Flat barriers are to stand level between the three poles of a fused switch, to stop an arc from reaching the next phase. Plan positions: x from the box's left end, y from its front.

- Grooves, 3.4 mm wide at the bottom, seat the rear edge at y 271.3, from x 124 to 456 and 472 to 696.
- A crossbar turns at (299, 149); its corners sweep a 21.2 mm radius.
- Blades swing left of it and forward to y 44. Arc chutes reach x 95.
- Live bars cross the barrier's level at x 60 to 110, behind y 265.
- A steel post fills x 293 to 353, forward of y 60.
- Fuses lie between y 143 and 210, right of x 368.
- A 3 mm upright shield crosses at x 353 to 356, slotted from its rear edge forward to y 149.

The barrier goes in from the front before the crossbar. 3,000 a year.

An arc must find neither a gap nor a surface that chars into a conductor. GPO-3, a glass-polyester laminate made for this duty, is used at 3 mm to suit the grooves. It is routed, because a laser would leave a charred edge that tracks.

The outline follows what it separates. On the left it reaches x 90 and y 30, beyond the arc chutes and the blades' resting place. It then slopes back past the steel post to y 110, which is still 33 mm in front of the fuses.

At the rear left it is cut away behind y 250 and left of x 120, where the live bars cross its level.

The crossbar passes through a 45 mm hole, 1.3 mm clear of its corners. The bar is 30 mm square, so up to 7.5 mm stays open beside its flats. Hot gas can pass there, though the arc chutes end 100 mm away, so the barrier as drawn still leaves an arc a gap. A 60 mm disc of the same sheet, with a 30.3 mm square hole, must be laid over the hole before the bar goes in, and then glued to the bar. It laps the hole's rim by 7.5 mm and turns with the bar. A slot 3.5 mm wide runs back from the front edge to y 151. The shield's own slot reaches y 149, so the two sheets halve into each other and leave almost no opening. Corners are rounded to 4 mm.

The part in FreeCAD (millimetres):

```python
"""Phase barrier."""

import FreeCAD as App
import Part
from FreeCAD import Vector

MULLION_X = (293, 353)
SHAFT_X = 299
AXIS_Y = 149
DECK_Y = 272
LINE_BASE_X, LOAD_BASE_X = (120, 460), (468, 700)
GROOVE_SEAT = 0.7
CROSSBAR = 30
INSULATION = 3
BARRIER_Y, BARRIER_LAP = 110, 40
AXIS = Vector(SHAFT_X, AXIS_Y, 0)               # upright axis of the crossbar


def outline(*points, radius=0):
    z = -INSULATION / 2
    wire = Part.makePolygon([Vector(x, y, z) for x, y in points + points[:1]])
    plate = Part.Face(wire).extrude(Vector(0, 0, INSULATION))
    if radius:
        corners = [e for e in plate.Edges if e.BoundBox.ZLength > INSULATION / 2]
        plate = plate.makeFillet(radius, corners)
    return plate


left, right, back = LINE_BASE_X[0], LOAD_BASE_X[1], DECK_Y - GROOVE_SEAT
barrier = outline((left, back), (left, 250), (90, 250), (90, 30), (270, 30), (330, BARRIER_Y), (right, BARRIER_Y), (right, back), radius=4)

bottom = -INSULATION / 2
hole = Part.makeCylinder(CROSSBAR * 0.75, INSULATION + 2, AXIS + Vector(0, 0, bottom - 1))

# halved into the line shield
slot_x = MULLION_X[1] + INSULATION / 2
slot_r = (INSULATION + 0.5) / 2
slot_start = BARRIER_Y - BARRIER_LAP
slot_end = BARRIER_Y + BARRIER_LAP + 1 - slot_r
p1 = Vector(slot_x - slot_r, slot_start, bottom - 1)
p2 = Vector(slot_x + slot_r, slot_start, bottom - 1)
p3 = Vector(slot_x + slot_r, slot_end, bottom - 1)
p4 = Vector(slot_x, slot_end + slot_r, bottom - 1)
p5 = Vector(slot_x - slot_r, slot_end, bottom - 1)
slot_wire = Part.Wire([
    Part.LineSegment(p1, p2).toShape(),
    Part.LineSegment(p2, p3).toShape(),
    Part.Arc(p3, p4, p5).toShape(),
    Part.LineSegment(p5, p1).toShape(),
])
slot = Part.Face(slot_wire).extrude(Vector(0, 0, INSULATION + 2))

result = barrier.cut(hole).cut(slot)
Part.show(result)
```
